- Stores the pull of a toy's string, then winds the string in and drives the toy.
- Datum: the axis of a fixed post, about 5.7 mm across, with a 1 mm slot through its middle.
- Round it turns a drum with a pocket 20 mm across and 7.2 mm wide. The drum's wall is 1.1 mm thick, with a 1 mm slot for the outer end. Outside it, the casing leaves a radius of 11.8 mm, at a pillar beside the drum.
- Motion: eight working turns on top of 6.5 turns of preload.
- Torque: at least 7 N mm with the string home, to bring it in fully. At most 18 N mm with it drawn, or the toy's front wheels lift.
- Indoors, dry, no upkeep. One per toy, 100,000 a year.

The pocket limits width and length, so thickness sets the torque. I take hard 301 strip, EN 10151 1.4310 in temper +C1900, 0.1 × 7 mm and about 1,110 mm long. It lies against the pocket's wall in about 20 turns and solid on the post in 36, which leaves some 16 turns for the 14.5 needed.

Its stiffness is 192,000 × 7 × 0.1³ / 12 = 112 N mm². Forming the strip so that all of it bends by 0.13 per mm when solid gives 14.6 N mm and 192,000 × 0.05 × 0.13 = 1,250 MPa. The strip yields above 1,500 in that temper; common full-hard 301 yields from about 965 and would take a set. The string stops 1.5 turns earlier, at 13.7 N mm, and eight turns back leaves 8.5.

Neither end needs a rivet. The inner end is a straight tab across the post's slot, turned into the first coil on a 0.7 mm radius. The outer end folds back on a 0.75 mm radius, which leaves 1.4 mm inside for the 1.1 mm wall.

The part in build123d (millimetres):

```python
"""Spiral spring. As it lies with the cord home, wound 6.5 turns off the pocket's wall: the cord allows eight more, and leaves 1.5 unused. Its outer end folds round the drum's wall."""

import math
from itertools import accumulate
from build123d import *

SPRING_T = 0.1
SPRING_WIDTH = 7
SPRING_TURNS = [(1, 0.7), (25, 0.24)]  # turns and their pitch; the first clears the hook, and the rest lie evenly
SPRING_COILS = list(accumulate((pitch / 2 for turns, pitch in SPRING_TURNS for _ in range(2 * turns)), initial=3.1))  # radius of each half turn
INNER_HOOK_R, INNER_TAB, OUTER_HOOK_R, OUTER_TAB = 0.7, 2.5, 0.75, 1.5
SLIT_ANGLE = math.degrees(math.asin(INNER_HOOK_R / (SPRING_COILS[0] - INNER_HOOK_R)))
SPRING_START = tuple(Vector(-INNER_TAB, 0).rotate(Axis.Z, SLIT_ANGLE))[:2]
SPRING_PATH = [(INNER_TAB + INNER_HOOK_R / math.tan(math.radians(SLIT_ANGLE)), 0), (INNER_HOOK_R, -90 - SLIT_ANGLE),
               *((r, -180) for r in SPRING_COILS), (OUTER_HOOK_R, 180), (OUTER_TAB, 0)]


def strip(start, heading, path, thickness):
    """The edge-on outline of a bent strip. A step of its path: (length, 0), or (middle radius, degrees to the left)."""
    with BuildSketch() as outline:
        with BuildLine():
            ends = []
            for left in (thickness / 2, -thickness / 2):
                way = Vector(1, 0).rotate(Axis.Z, heading)
                at = first = Vector(start) + way.rotate(Axis.Z, 90) * left
                for size, angle in path:
                    step = JernArc(at, way, size - math.copysign(1, angle) * left, angle) if angle else Line(at, at + way * size)
                    at, way = step @ 1, way.rotate(Axis.Z, angle)
                ends.append((first, at))
            for pair in zip(*ends):
                Line(*pair)
        make_face()
    return outline.sketch


with BuildPart() as spring:
    extrude(strip(SPRING_START, SLIT_ANGLE, SPRING_PATH, SPRING_T), SPRING_WIDTH, dir=(0, 0, 1))

result = spring.part
```
